Flat top of a portable flooring guillotine. Datum in mm: x from the head's centre plane, y from mid-width.

- Front: lies in a 4 deep step whose wall is at x 15; M4 threads at x 24.5, y 0, ±75, ±150. The head's housings stand on both sides at y ±181, as far back as x 34.
- Rails: M4 at x 169, 319, 469, y ±170. Bars 12 wide cross below at these x.
- Rear: M4 at x 615, y ±50; a taut chain passes at x 623.8.
- Fence: a 5 dowel at (331, 156.5). Its 5 locking pin starts at (183, 156.5) and swings 45 degrees toward mid-width, stopped at both ends.
- Second fence place: dowel (331, -156.5), pin (183, -156.5); nut plate below, M4 at (195.5, -156.5) and (183, -144).
- Slot support below: M4 at (197, 146).
- Carrying cup below, inside x 507 to 606, y ±53; a hand reaches in.
- 800 N knee. Light, damp-proof. 4,000 a year.

The step fixes the thickness at 4 mm. Phenolic laminate is stiff, light and damp-proof, and a router cuts the outline, slot and openings from sheet in one set-up.

Laminate cracks when screws sit near an edge, so the front and rear rows lie 8 mm in, two screw diameters. That puts the edges at x 16.5 and 623, which just clears the step's wall and the chain. The sheet is 606.5 x 360 mm, which leaves 1 mm to each housing. All sixteen M4 screws are countersunk, so boards slide over them.

The fence's slot is 5.5 mm wide on a 148 mm radius. Its ends are placed so that the 5 mm pin touches them exactly at 0 and 45 degrees. The dowel holes are 5.3 mm.

The hand opening is 38 x 100 mm over the cup, with 8 mm corner radii to spread the stress. Its edges are rounded by 1 mm, above and below, because the fingers carry the cutter there and a square laminate edge would cut into them. One form cutter rounds both in the same set-up, over a recess in the router's bed. Under the knee the slot's end is the weak place: an estimated 45 to 63 MPa, which needs a load test.

CAD program (CadQuery, mm):

```python
"""Table top."""

from math import cos, degrees, radians, sin
import cadquery as cq

CLEAR = {4: 4.5, 5: 5.5, 6: 6.6, 8: 9, 12: 13.5}  # clearance holes
SIDES = (-1, 1)  # near, far
SINK_D = 9.2  # countersink for ISO 10642 M4
TOP_T = 4
TOP_W, TOP_R = 360, 4
HAND_X, HAND_W, HAND_L, HAND_R = 529, 38, 100, 8
HAND_ROUND = 1  # on the opening's upper and lower edges, for the fingers
BAR_XS = (169, 319, 469)
RAIL_X1 = 609
EDGE_Y, FRONT_X, REAR_X = 170, 24.5, RAIL_X1 + 6  # the rows of screws in the top
TOP_MARGIN = 8  # two screw diameters beyond the front and rear rows, so that the laminate doesn't crack
TOP_X0, TOP_X1 = FRONT_X - TOP_MARGIN, REAR_X + TOP_MARGIN
FRONT_YS, REAR_YS = (-150, -75, 0, 75, 150), (-50, 50)
FENCE_X, FENCE_Y, SLOT_R, SLOT_W, MITRE = 331, 156.5, 148, 5.5, 45  # FENCE_X, FENCE_Y: its pivot
LOCK_X = FENCE_X - SLOT_R
DOWEL_D = 5
DOWEL_HOLE = 5.3
NUT_SCREWS = ((12.5, 0), (0, 12.5))
TRACK_SCREW = (197, 146)
TOP_SCREWS = [*[(x, s * EDGE_Y) for x in BAR_XS for s in SIDES], *[(FRONT_X, y) for y in FRONT_YS],
              *[(REAR_X, y) for y in REAR_YS], *[(LOCK_X + x, y - FENCE_Y) for x, y in NUT_SCREWS], TRACK_SCREW]
FENCE_HOLES = [(FENCE_X, FENCE_Y), (FENCE_X, -FENCE_Y), (LOCK_X, -FENCE_Y)]  # the fence also fits the near side, square only


def window(x0, x1, y0, y1, r):
    """A rounded rectangle between two corners, as thick as the top."""
    return (
        cq.Workplane("XY")
        .moveTo((x0 + x1) / 2, (y0 + y1) / 2)
        .rect(x1 - x0, y1 - y0)
        .extrude(-TOP_T)
        .edges("|Z")
        .fillet(r)
    )


def lock_arc(before, after, r):
    """The knurled pin's way from square to mitre, so many degrees longer at each end: start, middle and end at radius r."""
    a0, a1 = radians(180 - before), radians(180 + MITRE + after)
    return [(FENCE_X + r * cos(a), FENCE_Y + r * sin(a)) for a in (a0, (a0 + a1) / 2, a1)]


short = degrees((SLOT_W - DOWEL_D) / 2 / SLOT_R)  # the slot's ends stop the pin's plain shank
outer = lock_arc(-short, -short, SLOT_R + SLOT_W / 2)
inner = lock_arc(-short, -short, SLOT_R - SLOT_W / 2)
slot = (
    cq.Workplane("XY")
    .moveTo(*outer[0])
    .threePointArc(outer[1], outer[2])
    .tangentArcPoint(inner[2], relative=False)
    .threePointArc(inner[1], inner[0])
    .tangentArcPoint(outer[0], relative=False)
    .close()
    .extrude(-TOP_T)
)

result = (
    window(TOP_X0, TOP_X1, -TOP_W / 2, TOP_W / 2, TOP_R)
    .cut(window(HAND_X - HAND_W / 2, HAND_X + HAND_W / 2, -HAND_L / 2, HAND_L / 2, HAND_R))
    .faces("|Z")
    .edges(cq.selectors.BoxSelector((HAND_X - HAND_W, -HAND_L, -TOP_T - 1), (HAND_X + HAND_W, HAND_L, 1)))
    .fillet(HAND_ROUND)
    .cut(slot)
    .pushPoints(TOP_SCREWS)
    .cskHole(CLEAR[4], SINK_D, 90)
    .pushPoints(FENCE_HOLES)
    .hole(DOWEL_HOLE)
)
```
